- Connects a side-shift cylinder's rod to the frame that carries a truck's forks.
- Datum: the cylinder's axis; x forward, z up, y along the rod, with the rod's end face at y = 0.
- The rod is 25 mm in diameter, with an M16 thread 30 mm deep in its end. An M16 x 50 screw comes from the far side.
- The frame's square steel post has its rear face at x 56, from y 0 to 40 and z -99 to 108. This is the only place to weld to.
- Load along y: 39 kN pushing and 29 kN pulling, at the relief valve's 200 bar, if the forks jam against a rack.
- Indoor use, painted with the frame.
- One per truck, 200 a year.

The rod pushes 56 mm behind the post, square to the plate that joins them, so the lug is a cantilever bent across its thickness. I take 25 mm S355, laser cut. It also suits the screw: an M16 x 50 has 25 mm left for the rod's thread.

The bending moment grows toward the post, so the plate does too. It is 44 mm high behind the screw and 190 mm at the weld, which nearly fills the post's free length. At that root, 39 kN x 56 mm = 2.2 kNm on 19.8 cm³ gives 111 MPa as a mean. The load spreads at about 45° from the 25 mm rod, so some 137 mm of the root carries it, at about 154 MPa. That is the highest bending stress in the part, and under half of the 345 MPa at which this plate yields. The long root also gives the weld its length.

The plate's face at y = 0 is flush with the post's side, which leaves no ledge for a fillet, and the 39 kN push pulls that very side open. A 10 mm fillet on the other side alone, 7 mm through its throat, would be bent at some 1900 MPa. So the root has a 12 mm x 45° bevel along its y = 0 edge, milled after the laser cut and filled flush with weld, besides that fillet. The two welds then take the moment as a couple of about 100 kN, some 110 MPa in the fillet.

The screw's hole is 17.5 mm, so the frame can settle on its slides without bending the rod, as long as the screw is still loose. Once tight, it clamps the lug to the rod: as the slides wear, this screw and the cylinder's mounting screws must be slackened and set again. The two rear corners have 16 mm radii.

The part in build123d (millimetres):

```python
"""Shift lug."""

import math
from build123d import *

SLAB_T = 25
BAR_X = 190
SHIFT_RAM = (134, 330)
WELD_BEVEL = 12  # at the post, on the side where no fillet fits; filled flush
CLEAR = {3: 3.4, 4: 4.5, 5: 5.5, 6: 6.6, 8: 9, 10: 11, 12: 13.5, 16: 17.5}
CUT = Mode.SUBTRACT


def outline(*points, mode=Mode.ADD):
    """A face through corners (u, v) or (u, v, radius)."""
    ends = []
    for before, corner, after in zip(points[-1:] + points[:-1], points, points[1:] + points[:1]):
        here = Vector(corner[:2])
        if len(corner) < 3 or not corner[2]:
            ends.append([here])
            continue
        back, ahead = (Vector(before[:2]) - here).normalized(), (Vector(after[:2]) - here).normalized()
        half = math.acos(back.dot(ahead)) / 2
        leg, rise = corner[2] / math.tan(half), corner[2] / math.sin(half) - corner[2]
        ends.append([here + back * leg, here + (back + ahead).normalized() * rise, here + ahead * leg])
    edges = []
    for this, following in zip(ends, ends[1:] + ends[:1]):
        edges += [Edge.make_three_point_arc(*this)] if len(this) > 1 else []
        edges += [Edge.make_line(this[-1], following[0])] if (this[-1] - following[0]).length > 1e-6 else []
    add(Face(Wire(edges)), mode=mode)


def symmetric(*points):
    """An outline from its half at +v."""
    outline(*points, *[(p[0], -p[1], *p[2:]) for p in reversed(points)])


def holes(d, *points):
    with Locations(*points):
        Circle(d / 2, mode=CUT)


with BuildPart() as part:
    with BuildSketch(Plane.XZ):
        symmetric((BAR_X - SHIFT_RAM[0], 95), (-22, 22, 16))
        holes(CLEAR[16], (0, 0))
    extrude(amount=-SLAB_T)
    chamfer(part.edges().group_by(Axis.X)[-1].group_by(Axis.Y)[0], WELD_BEVEL)

result = part.part
```
